- Holds a ring of ceramic fibre round the lower end of a gas chromatograph's inlet, inside the column oven.
- Works in fan-driven air at 300 °C, heated and cooled with every run.
- Datum: underside of a flat 1 mm stainless carrier plate, on the inlet's axis. The cup is joined to this plate for good. The plate has a 30 mm hole and is solid from there out to at least 43 mm diameter.
- Fibre ring: 31.5 mm outside, 17 mm inside, 20 mm high. It must not fall out when the assembly is taken down.
- The column's nut ends 21.9 mm below datum, and the column runs on downward from it.
- Users slip the assembly over the column's end with its nut already on; that nut is 7.3 mm across corners.
- The nearest edge of the oven's mouth is 30 mm from the axis.
- Load: the ring's weight only. 1,500 a year.

Hot moving air rules out plated steel, so the cup is bare 304 stainless. It carries almost nothing, and 0.8 mm sheet keeps it to about 25 g of metal for the oven to heat.

A round cup with a straight wall can be spun from a disc in two stages. At 1,500 a year that needs only formers, not press tools. The inside corner has a 2 mm radius, so the sheet isn't forced round a sharp edge.

It is 23 mm high, 22.2 mm inside, and so just clears the end of the column nut at 21.9 mm. The fibre ring rests on the floor, and the plate's 30 mm hole is too small for it to come out at the top.

The rim is 40 mm across and lands wholly on solid plate, where it is welded. The floor's 9 mm hole lets the 7.3 mm nut through, so the cup comes off without stripping the column's end.

CAD program (OpenSCAD, mm):

```openscad
// Inlet cup. z = 0 is the underside of its floor; the rim, at z = 23, meets the carrier plate's underside (the brief's datum).

$fn = 192;

outer_r = 20;
hole_r = 4.5;
height = 23;
wall = 0.8;
bend_r = 2.8;   // outside radius between floor and wall

// Points of an arc about centre c, from angle a0 to a1.
function arc(c, r, a0, a1, steps = 24) =
    [for (i = [0 : steps])
        let (a = a0 + (a1 - a0) * i / steps)
        c + r * [cos(a), sin(a)]];

module profile() {
    bend = [outer_r - bend_r, bend_r];
    polygon(concat(
        [[hole_r, 0]],
        arc(bend, bend_r, -90, 0),
        [[outer_r, height], [outer_r - wall, height]],
        arc(bend, bend_r - wall, 0, -90),
        [[hole_r, wall]]
    ));
}

rotate_extrude() profile();
```
